- Job: one of four uprights that carry a welding robot's base plate above its floor plate.
- Neighbours: two flat, parallel steel plates, 477 mm apart face to face. The upright's centre lies 75 mm from the pedestal's axis in both directions. A 6.6 mm vent in the upper plate opens on that centre.
- Room: 120 mm square about the centre, set by the next upright and by nuts under the upper plate.
- Load when the robot brakes hardest: 16 kN along the upright, either way, and 3 kN across it in any direction. Both ends are held against tilting.
- Stiffness: under the 3 kN, one end may shift sideways by 0.2 mm at most.
- Surroundings: indoors, weld spatter and grinding dust.
- Needed: 1,600 a year.

Sideways stiffness sizes this piece, not strength. The push can come from any side, so I want a section that is equally stiff both ways and has flat sides: square tube in S235, 80 x 80 x 4 mm with 8 mm outer corners.

Held at both ends, it bends by FL³/12EI = 3,000 x 477³ / (12 x 210,000 x 1.11 million) = 0.12 mm. Shear in the two walls along the push, 608 mm² together, adds FL/GA = 3,000 x 477 / (81,000 x 608) = 0.03 mm. That makes 0.15 mm, within the 0.2 mm allowed. A 60 x 4 tube would shift over 0.3 mm and fail. Stress stays near 50 MPa with both loads together, about a fifth of yield.

The only work before welding is two square saw cuts, 477 mm apart. The ends sit flat on both plates and leave an edge all round for a fillet weld. The plate's vent lets the closed tube breathe while it is welded. There are no holes or fittings in the leg, so it can go in either way up.

The part in OpenSCAD (millimetres):

```openscad
// Leg.

$fn = 96;

pedestal_height = 515;
plate = 20;
top_thick = plate - 2;  // milled flat after welding
leg = 80;
leg_wall = 4;
leg_corner = 8;
leg_length = pedestal_height - plate - top_thick;

module rounded_square(size, r) {
    offset(r = r)
        square(size - 2 * r, center = true);
}

linear_extrude(height = leg_length)
    difference() {
        rounded_square(leg, leg_corner);
        rounded_square(leg - 2 * leg_wall, leg_corner - leg_wall);
    }
```
